Two lead batteries ride end to end in the bottom of a sealed drone hull. They need a seat that keeps them in place and can be fitted through a round hatch of 150 mm.

Datum: underside of the seat on the centre line, x aft, mm.
- Batteries: each 151 x 98 x 95 high, about 4 kg. The forward one must stop at x -5; another part stops the aft one at x 304.
- They lie on two foam pads, 6 thick and 22 wide, at y ±34.
- Two straps, 25 wide, go round seat and batteries at x 115 and 230 and hold them down.
- Three posts with M6 studs carry the seat at x 30, 170 and 260.
- An electronics tray, 60 wide, is screwed on top with two M4 at x 320, y ±11.

Worst steady load: the craft stood on its nose, with 77 N of batteries on the forward stop. Surf adds shocks, and some salt water gets in. 300 a year.

A folded channel is stiff, light and needs no tool, so I use 2 mm 5052-H32, laser-cut and bent. Behind its forward stop it is 332 mm long and 104 mm wide outside, which leaves 100 mm between the sides for the 98 mm batteries. The sides are only 15 mm high, so the channel passes the hatch tilted.

The forward stop is a lip bent up from the same sheet, 60 mm wide and 26 mm high. The batteries' weight acts higher than that, so at worst they lean on its top edge, 25 mm above the middle of the floor's sheet, which is bent hardest just behind the lip: 77 N x 25 mm / 40 mm³ = 48 MPa. That leaves a good reserve for surf, whose shocks are still to be tested.

Three 6.4 mm holes take the posts' studs. Two 5.4 mm holes take clinch nuts, so the tray can be screwed on from above with one hand.

Two windows, 44 mm wide, lie between the pads and between the posts, where the floor carries nothing. They save about 38 g. Their corners have a 10 mm radius.

The model, in CadQuery:

```python
"""Cradle. From the middle of its underside, where the sides begin: a channel for two batteries end to end, with a lip ahead that stops them"""

import cadquery as cq

CRADLE_X = 630
CRADLE_L = 332
CRADLE_W = 104
CRADLE_SIDE = 15
SHEET_T = 2
SHEET_R = 2
BAY_FRONT = 625
CRADLE_LIP = (60, 26)
CRADLE_WINDOWS, WINDOW_W = [(730, 108), (845, 58)], 44  # between the pads and the posts: station, length
KEEL_SCREWS = (660, 800, 890)
TRAY_SCREWS = [(950, -11), (950, 11)]

CLINCH_HOLE, POST_HOLE = {3: 4.2, 4: 5.4}, 6.4

inside = (
    cq.Workplane("XY", origin=(0, 0, SHEET_T))
    .box(CRADLE_L, CRADLE_W - 2 * SHEET_T, CRADLE_SIDE - SHEET_T, centered=(False, True, False))
    .edges("|X and <Z")
    .fillet(SHEET_R)
)
channel = (
    cq.Workplane("XY")
    .box(CRADLE_L, CRADLE_W, CRADLE_SIDE, centered=(False, True, False))
    .edges("|X and <Z")
    .fillet(SHEET_R + SHEET_T)
    .cut(inside)
)

x = BAY_FRONT - SHEET_T - CRADLE_X  # front face of the lip
bend = SHEET_R + SHEET_T
lip = (
    cq.Workplane("XZ")
    .moveTo(x, CRADLE_LIP[1])
    .lineTo(x, bend)
    .tangentArcPoint((x + bend, 0), relative=False)
    .lineTo(0, 0)
    .lineTo(0, SHEET_T)
    .lineTo(x + bend, SHEET_T)
    .tangentArcPoint((x + SHEET_T, bend), relative=False)
    .lineTo(x + SHEET_T, CRADLE_LIP[1])
    .close()
    .extrude(CRADLE_LIP[0] / 2, both=True)
)

p = channel.union(lip)
for station, length in CRADLE_WINDOWS:
    window = (
        cq.Workplane("XY", origin=(station - CRADLE_X, 0, 0))
        .rect(length, WINDOW_W)
        .extrude(SHEET_T)
        .edges("|Z")
        .fillet(10)
    )
    p = p.cut(window)

keel_holes = (
    cq.Workplane("XY")
    .pushPoints([(x - CRADLE_X, 0) for x in KEEL_SCREWS])
    .circle(POST_HOLE / 2)
    .extrude(SHEET_T)
)
tray_holes = (
    cq.Workplane("XY")
    .pushPoints([(x - CRADLE_X, y) for x, y in TRAY_SCREWS])
    .circle(CLINCH_HOLE[4] / 2)
    .extrude(SHEET_T)
)

result = p.cut(keel_holes).cut(tray_holes)
```
